Needed: 600 posts a year, two per instrument, to support a bottle shelf 200 mm above a deck. An M6 screw from below the deck reaches 13 mm into the post, and an M6 stud through the shelf reaches 10 mm in from above. The load is up to 105 N downward, and a knock on the bottles may push each post's top sideways with 25 N. When a lamp is changed, a detector's side plate is drawn out past the post, 8 mm from its axis. Solvent from the bottles may run down it.

The side plate's path limits the diameter: a 16 mm post would rub. I take 12 mm bar, which clears the plate by 2 mm and still leaves 3 mm of wall round an M6 thread. Stiffness is ample. Even with its top free to sway, a 200 mm steel post of this diameter buckles only near 12 kN, against 105 N. The sideways 25 N bends it with 5 N m at the foot, about 30 MPa.

Free-machining 303 stainless needs no coating that solvent could lift. The bar is sawn, then faced square at both ends, since deck and shelf seat on those faces. Both have the same M6 thread, 16 mm deep, so neither screw nor stud bottoms and the post has no wrong way up. The edges get 0.5 mm chamfers.

CAD program (OpenSCAD, mm):

```openscad
// Thin post.

$fn = 96;

PITCH = 1;  // M6
DECK_Z = 395;
DECK_T = 3;
DECK_TOP = DECK_Z + DECK_T;
ROD_D = 12;
POST_THREAD = 16;
SHELF_Z = 598;
eps = 0.01;

module drill(d, depth) {
    translate([0, 0, -eps])
        cylinder(d = d, h = depth + eps);
}

// A blind thread, with the core hole two pitches deeper.
module tap(size, depth) {
    drill(size, depth);
    drill(size - PITCH, depth + 2 * PITCH);
}

// A profile of (radius, z), revolved about z.
module bar(d, length, edge = 0.5) {
    rotate_extrude()
        polygon([
            [0, 0],
            [d / 2 - edge, 0],
            [d / 2, edge],
            [d / 2, length - edge],
            [d / 2 - edge, length],
            [0, length]
        ]);
}

difference() {
    bar(ROD_D, SHELF_Z - DECK_TOP);
    tap(6, POST_THREAD);
    translate([0, 0, SHELF_Z - DECK_TOP])
        rotate([180, 0, 0])
            tap(6, POST_THREAD);
}
```
